- Purpose: holds the pin on which the undriven side of a robot's thigh turns at the hip.
- Datum: hip axis y at the origin, x forward, z up. The link that carries this part presents a flat face at y = -68.
- In that face: three tapped M6 at x = -71.5, z = -24, 0 and 24, and two 6 mm pins standing 6 mm proud at z = ±35.
- The pin's foot is 20.04 mm across, with a 0.4 mm chamfer at its tip, and is pressed in on the axis. Its collar begins at y = -77.
- The thigh's bearing runs at y = -87.5 and brings up to 1.9 kN, in any direction across the axis.
- Screw heads must stay inside y = -78: a cover's edge and the swinging thigh lie beyond.
- Dry, indoors. 300 a year.

The pin is 71.5 mm from its fixings, and its load acts 15 mm outside the plate's middle. That offset decides more than the reach. The lead-ins of bore and pin leave 8.2 mm of press length, in which 1,900 × 15 = 28.5 N m gives about 127 MPa at the ends, with 12 more from the force itself. 6061-T6, which yields near 275, carries it.

In its own plane the part is lightly loaded, so it is a plain flat plate, milled with a rounded triangular outline: 22 mm radius round the pin and 84 mm high at the screws. The wide end gives the two pins a 70 mm base against the in-plane moment.

Screw heads are sunk 6 mm, flush with the outer face, which leaves 3 mm under them. The pin holes are a sliding fit, so that the plate lifts off with its pin and bearing. The upper one is round, 6.012 mm across, and locates the plate. The lower one is a slot along z, 6.04 mm wide and 7 mm long, and only keeps the plate from turning. Two round holes would leave m6 pins at most 0.008 mm of play, while the 70 mm between them can differ by 0.02 mm from plate to link. The plate is tumbled to break the edges, then anodised with the bore and the round pin hole plugged: a 10 µm coat would narrow them by up to 0.01 mm, more than the pin's play. The slot, with at least 0.028 mm across it, has room for the coat.

CAD program (FreeCAD, mm):

```python
"""Hip idler."""

import math
import FreeCAD as App
import Part
from FreeCAD import Vector

Y = Vector(0, 1, 0)


def polar(radius, degrees):
    return radius * math.cos(math.radians(degrees)), radius * math.sin(math.radians(degrees))


CENTRE = [(0, 0)]
CLEAR = {2: 2.4, 2.5: 2.9, 3: 3.4, 4: 4.5, 5: 5.5, 6: 6.6, 8: 9, 10: 11}
CAP_HEAD = {2: 3.8, 2.5: 4.5, 3: 5.5, 4: 7, 5: 8.5, 6: 10, 8: 13, 10: 16}  # ISO 4762
LEAD_IN = 0.4
DOWEL_SLIP = 0.012
DOWEL_FLOAT = 0.5  # the room each way along a slot
PLAY = 0.04  # across a slot
IDLER_Y = (-77, -68)
STUB_D = 20
GIMBAL_BACK = (-78, -65)
GIMBAL_HALF = 42
GIMBAL_SCREWS = [(-71.5, z) for z in (-24, 0, 24)]
GIMBAL_DOWELS = [(-71.5, -35), (-71.5, 35)]


def belt(*wheels):
    """The outline stretched round discs (x, z, radius), listed anticlockwise."""
    def rim(wheel, degrees):
        x, z, r = wheel
        dx, dz = polar(r, degrees)
        return Vector(x + dx, IDLER_Y[0], z + dz)

    following = wheels[1:] + wheels[:1]
    outs = []
    for (u, v, r), (p, q, s) in zip(wheels, following):
        outs.append(math.degrees(math.atan2(q - v, p - u) - math.acos((r - s) / math.hypot(p - u, q - v))))
    edges = []
    for i, (wheel, after) in enumerate(zip(wheels, following)):
        start, end = outs[i - 1], outs[i]
        middle = start + (end - start) % 360 / 2
        edges.append(Part.Arc(rim(wheel, start), rim(wheel, middle), rim(wheel, end)).toShape())
        edges.append(Part.makeLine(rim(wheel, end), rim(after, end)))
    return Part.Face(Part.Wire(edges))


def pad(face):
    return face.extrude(Y * (IDLER_Y[1] - IDLER_Y[0]))


def holes(spots, d, start, end):
    return [Part.makeCylinder(d / 2, end - start, Vector(x, start, z), Y) for x, z in spots]


def counterbores(spots, m, top, bottom):
    """Holes for cap screws whose heads lie flush."""
    return holes(spots, CLEAR[m], top, bottom) + holes(spots, CAP_HEAD[m] + 1, top, top + m)


def dowel_hole_and_slot(spots, d):
    """For two pins whose distance scatters: the reamed hole locates, and the slot, which points at it, only clocks."""
    x, z = spots[1]
    r = (d + PLAY) / 2
    return holes(spots[:1], d + DOWEL_SLIP, *IDLER_Y) + [pad(belt((x, z + DOWEL_FLOAT, r), (x, z - DOWEL_FLOAT, r)))]


def make_hip_idler():
    part = pad(belt((0, 0, 22), (GIMBAL_BACK[0] + 4, GIMBAL_HALF - 4, 4), (GIMBAL_BACK[0] + 4, 4 - GIMBAL_HALF, 4)))
    cutters = holes(CENTRE, STUB_D, *IDLER_Y)
    cutters += counterbores(GIMBAL_SCREWS, 6, *IDLER_Y)
    cutters += dowel_hole_and_slot(GIMBAL_DOWELS[::-1], 6)  # the lower one is the slot
    for cutter in cutters:
        part = part.cut(cutter)
    part = part.removeSplitter()

    # Lead-ins of the fitted bores: the stub's in front, the dowels' at the back
    mouths = [Vector(x, IDLER_Y[0], z) for x, z in CENTRE] + [Vector(x, IDLER_Y[1], z) for x, z in GIMBAL_DOWELS]
    edges = [e for e in part.Edges if any((e.CenterOfMass - mouth).Length < 4 for mouth in mouths)]
    return part.makeChamfer(LEAD_IN, edges)


result = make_hip_idler()
Part.show(result)
```
